A round pressure gauge sits in the front panel of a clean-room cabinet. It needs a raised, bright surround that marks it out and seats its bezel.

- Datum: gauge axis and the panel's outer face. The panel is 1.5 mm sheet with a 115 mm hole.
- The gauge's body is 114 mm across, its bezel 127.
- A stirrup behind pulls the gauge inward. Its legs press on the back of the panel 77.5 mm to the left and right of the axis, so the surround carries that pull back into the panel.
- A keypad begins 113.5 mm below the axis. Test ports with their closed clamps begin nearly 160 mm to either side.
- Daily wiping with 70% isopropyl alcohol; no edge may catch the cloth.
- Production is 600 a year.

The surround is a shallow dish, open at the back, standing on its own rim. I draw it from 1 mm 304 in one stroke, trim the rim flush, pierce the 115 mm hole and polish it to a mirror. With arched ends and rounded edges it can't be folded on a brake, and 600 a year carry a simple drawing tool.

It is 161 wide, so its side walls meet the panel 80 mm from the axis, almost opposite the stirrup's legs at 77.5. The clamping force therefore passes nearly straight through the panel and hardly bends it. The bezel rests on a ring 6 mm wide round the hole.

The height is 179 at the crown of the arches, which leaves more than 20 mm to the keypad. It rises 5 mm. The upper edge has a 4 mm radius and the corners 5 mm, so a cloth slides over them and the sheet draws without tearing.

The part in OpenSCAD (millimetres):

```openscad
// Gauge surround.

$fn = 96;

GAUGE_CUTOUT = 115;
SURROUND_W = 161;
SURROUND_SIDE = 148;
SURROUND_H = 179;
SURROUND_RISE = 5;
SURROUND_T = 1;
SURROUND_CORNER = 5;
SURROUND_EDGE = 4;
BOTH = [-1, 1];

EDGE_STEPS = 16;
eps = 0.01;

// Radius of the arched ends, from their chord and rise
ARCH_RISE = (SURROUND_H - SURROUND_SIDE) / 2;
ARCH_R = (pow(SURROUND_W / 2, 2) + pow(ARCH_RISE, 2)) / (2 * ARCH_RISE);

// Straight sides between two arched ends.
module surround_plan(grow = 0) {
    offset(r = SURROUND_CORNER + grow)
        intersection() {
            square([SURROUND_W - 2 * SURROUND_CORNER, SURROUND_H], center = true);
            for_arch(1);
            for_arch(-1);
        }
}

// Disc whose rim is the arched end on side j, set in by the corner radius
module for_arch(j) {
    translate([0, j * (SURROUND_H / 2 - ARCH_R)])
        circle(r = ARCH_R - SURROUND_CORNER, $fn = 360);
}

// Plan raised to its height, with a rounded top edge
module surround_body(inset, below = 0) {
    edge = SURROUND_EDGE - inset;
    wall = SURROUND_RISE - inset - edge;
    hull() {
        translate([0, 0, -below])
            linear_extrude(wall + below)
                surround_plan(-inset);
        for (i = [1 : EDGE_STEPS]) {
            a = 90 * i / EDGE_STEPS;
            translate([0, 0, wall + edge * sin(a) - eps])
                linear_extrude(eps)
                    surround_plan(-inset - edge * (1 - cos(a)));
        }
    }
}

difference() {
    surround_body(0);
    surround_body(SURROUND_T, below = 1);
    translate([0, 0, -1])
        cylinder(d = GAUGE_CUTOUT, h = SURROUND_RISE + 2, $fn = 240);
}
```
